Design the lower end of a pool robot's pump motor. It closes the motor against water at 0.5 bar, carries the shaft's lower end and stands in the stream of 500 l/min that an impeller throws up at it. Heights are above the floor, radii from the pump's axis.

- Motor can: 95 mm outside, its end at 140, with an 88 × 2 O-ring.
- Shaft: 12 mm, 2,800 rpm. Bearing 28 × 8 from 116; two seals 22 × 6 from 101.5 to 113.5.
- Impeller: hub 30 mm, top at 92, in a duct of 85 mm bore and 91 mm outside whose rim is at 95.
- Chassis: four posts at radius 59, height 97, at 30, 150, 210 and 330 degrees, screws from below.
- Motor's upper end: four M5 screws at radius 56, at 45 degrees and every 90 on, with sleeves that stand at 148.

A 12 mm finger mustn't reach the impeller from above. 1,000 a year.

The water arrives along the impeller's hub and has to leave sideways under the can. The shield is therefore a cone that starts 26 mm wide behind the hub and flares to 102 mm at the can. Four vanes, 3 mm thick under the can and 2.3 mm at their lower edge, take the swirl out of the stream and tie the cone to its legs on the chassis posts.

Thirty-two bars stand between the vanes, 10 degrees apart, and reach 3 mm below the duct's rim. The gaps at their inner edges are 5.4 mm there. They have to be that narrow, as the bars are held at their upper end only, and just above the duct's rim each gives 1 mm for about 9 N sideways. Bars 15 degrees apart would leave gaps of about 9 mm, and a rounded fingertip would spread two of them by the 3 mm it lacks with a push of only 7 to 13 N, depending on friction. At 10 degrees the push is highest when the tip has driven two bars 9 mm apart: each has then given 1.8 mm for 16.2 N, and on a tip of 6 mm radius that takes 2 × 16.2 × 0.88, or about 29 N, without any friction. A fingertip forced in with more than that would get through. The 12 mm test finger of IEC 60529 is pushed with only 10 N, but its tip is slimmer and tapers by about 7 degrees a side. To let its full width through, each bar has to give 3.3 mm for 29.7 N. That takes 2 × 29.7 × 0.12, or about 7 N, without friction, and 2 × 29.7 × 0.225, or about 13 N, at a friction of 0.1, which steel on this plastic should exceed even when wet. So it is friction that keeps the test finger out, with little to spare, and the finger has to be tried on the first mouldings, wet. The water still has over 1.4 times the duct's free area.

It is moulded in PBT-GF30, parted at its rim. Moulded bores aren't true enough for a shaft at 2,800 rpm, so the seats of bearing and seals are moulded with stock and bored afterwards. The bearing is bonded in as the shaft slides home.

The O-ring's groove is 1.55 mm deep for a 2 mm ring, a squeeze of 22 percent. Heat-set inserts take the M5 screws.

The model, in CadQuery:

```python
"""Lower shield. The seats of bearing and seals are moulded with stock, and bored. The bearing slides in with its shaft, and is bonded."""

import math
import cadquery as cq

RIB_DRAFT = 0.5
SEAM = 37
BLEND, ROOT_R = 1.5, 0.8  # inside corners of the mouldings: between walls, and at ribs and seats
PILOT = {3.5: 2.8, 4.2: 3.4, 4.8: 3.9}  # cored holes for thread-forming screws
INSERT_HOLE = {5: 6.4, 6: 8}
ON_TOP, UNDER = (0, 0, 1), (0, 0, -1)
BEARING_D = 28
BEARING_W = 8
BONDED_SEAT = BEARING_D / 2 + 0.02
DUCT_Z = 95
LEG_R, LEG_ANGLES, LEG_Z = 59, (30, 150, 210, 330), 97
SEAL_D = 22
SHAFT_D = 12
CAN_D, CAN_Z = 95, (140, 187.6)
SHIELD_D = 102
SHIELD_T = 4.4
SKIRT_TOP = 148
NOSE_LOW = 98.5
TIE_R = 56
CORNER_ANGLES, GUARD_PITCH, GUARD_R, GUARD_Z = (45, 135, 225, 315), 10, (45.4, 50.4), DUCT_Z - 3
PUMP_BEARINGS_Z = (116, 177)
PUMP_SEAL_Z = 101.5


def lean(height, angle):
    return abs(height) * math.tan(math.radians(angle))


def polar(radius, angle):
    return radius * math.cos(math.radians(angle)), radius * math.sin(math.radians(angle))


def from_axis(at):
    return math.hypot(at.x, at.y)


def rectangle(u0, u1, v0, v1):
    return [(u0, v0), (u1, v0), (u1, v1), (u0, v1)]


def peg(at, d, length, way=ON_TOP, draft=RIB_DRAFT):
    """A round boss or hole, d across at its root and narrowing by its draft."""
    at, way = cq.Vector(at), cq.Vector(way)
    cone = cq.Solid.makeCone(d / 2, d / 2 - lean(length, draft), length, at, way)
    return cone.rotate(at, at + way, SEAM)


def rib(angle, inner, outer, root, tip, thick):
    """A straight radial rib from inner to outer, thick at its root and narrowing downward."""
    plane = cq.Plane(origin=(0, 0, root), xDir=(*polar(1, angle), 0), normal=UNDER)
    return (
        cq.Workplane(plane)
        .center((inner + outer) / 2, 0)
        .rect(outer - inner, thick)
        .extrude(root - tip, taper=RIB_DRAFT)
        .val()
    )


def group(shapes):
    return cq.Workplane("XY").newObject(shapes)


def turned(profile):
    """The (r, z) profile revolved about Z."""
    return cq.Workplane("XZ").polyline(profile).close().revolve(360, (0, 0, 0), (0, 1, 0))


def inside_corners(part, where=lambda at: True, least=40):
    """The edges at which the part's faces turn inward by that angle or more, and whose middle lies there."""
    solid, corners = part.solids().val(), []
    for edge in solid.Edges():
        middle = edge.positionAt(0.5)
        if not where(middle):
            continue
        faces = edge.ancestors(solid, "Face").Faces()
        if len(faces) == 2:
            a, b = (face.normalAt(middle) for face in faces)
            # beside an inside corner, a step out of one face and into the other stays in the material
            if math.degrees(a.getAngle(b)) > least and solid.isInside(middle + (a - b) * 0.01):
                corners.append(edge)
    return corners


def insert_hole(at, d, depth, way):
    return peg(at, INSERT_HOLE[d] + 0.08, depth, way)


CAN_RING = (88, 2)
RING_DEPTH = 1.55
RING_WIDTH = 2.65
RING_CORNER = 0.4


def face_groove(size, z):
    middle = sum(size) / 2
    groove = turned(rectangle(middle - RING_WIDTH / 2, middle + RING_WIDTH / 2, z - RING_DEPTH, z))
    return groove.faces("<Z").edges().fillet(RING_CORNER)


CAN_SEAT = CAN_D / 2 + 0.12
stock = 0

floor, seat, bearing, seal = CAN_Z[0], BONDED_SEAT, PUMP_BEARINGS_Z[0], SEAL_D / 2

shield = turned([
    (0, NOSE_LOW), (seal + 2, NOSE_LOW), (seal + 3.2, PUMP_SEAL_Z), (seal + 3.3, bearing - 4),
    (seat + 3.3, bearing - 1), (seat + 3.5, bearing + 6), (42, floor - SHIELD_T),
    (SHIELD_D / 2 - 0.2, floor - SHIELD_T), (SHIELD_D / 2, SKIRT_TOP), (0, SKIRT_TOP),
])
shield = (
    shield.edges("%CIRCLE")
    .filter(lambda e: bearing - 5 < e.startPoint().z < floor and e.radius() < GUARD_R[0])
    .fillet(2)
)

# vanes take the swirl out of the water
shield = shield.union(group([rib(a, seal, LEG_R - 4, SKIRT_TOP, NOSE_LOW, 3.2) for a in LEG_ANGLES]))
shield = shield.newObject(inside_corners(shield)).fillet(ROOT_R)

# a guard against fingers; their tips stand just outside the duct's rim, and rest on it when pushed inward
bars = [a for a in range(0, 360, GUARD_PITCH) if a not in LEG_ANGLES]
shield = shield.union(group([rib(a, *GUARD_R, floor - 1, GUARD_Z, 3.4) for a in bars]))
shield = shield.newObject(
    inside_corners(shield, lambda at: abs(at.z - floor + SHIELD_T) < 0.01 and from_axis(at) < GUARD_R[1] - 1)
).fillet(BLEND)

shield = shield.union(group([peg((*polar(LEG_R, a), SKIRT_TOP), 11.6, SKIRT_TOP - LEG_Z, UNDER) for a in LEG_ANGLES]))
shield = shield.newObject(
    inside_corners(shield, lambda at: from_axis(at) > SHIELD_D / 2 + 1 and at.z > NOSE_LOW + 1)
).fillet(ROOT_R)

shield = shield.union(group([peg((*polar(TIE_R, a), SKIRT_TOP), 13, 13, UNDER) for a in CORNER_ANGLES]))

shield = shield.cut(turned([
    (0, NOSE_LOW), (SHAFT_D / 2 + 0.6, NOSE_LOW), (SHAFT_D / 2 + 0.7, PUMP_SEAL_Z), (seal - stock, PUMP_SEAL_Z),
    (seal - stock / 2, bearing - 2), (seal + 0.6 - stock / 2, bearing),
    (seat - stock, bearing), (seat - stock / 2, bearing + BEARING_W), (42, floor), (CAN_SEAT, floor),
    (CAN_SEAT + 0.15, SKIRT_TOP), (0, SKIRT_TOP),
]))
shield = shield.newObject(inside_corners(shield, lambda at: abs(at.z - floor) < 0.01)).fillet(ROOT_R)
shield = shield.cut(face_groove(CAN_RING, floor))

shield = shield.cut(group([
    hole
    for a in LEG_ANGLES
    for hole in (
        peg((*polar(LEG_R, a), LEG_Z), PILOT[4.8], 17),
        peg((*polar(LEG_R, a), SKIRT_TOP), 5.6, 30, UNDER),
    )
]))
shield = shield.cut(group([insert_hole((*polar(TIE_R, a), SKIRT_TOP), 5, 13, UNDER) for a in CORNER_ANGLES]))

result = shield
```
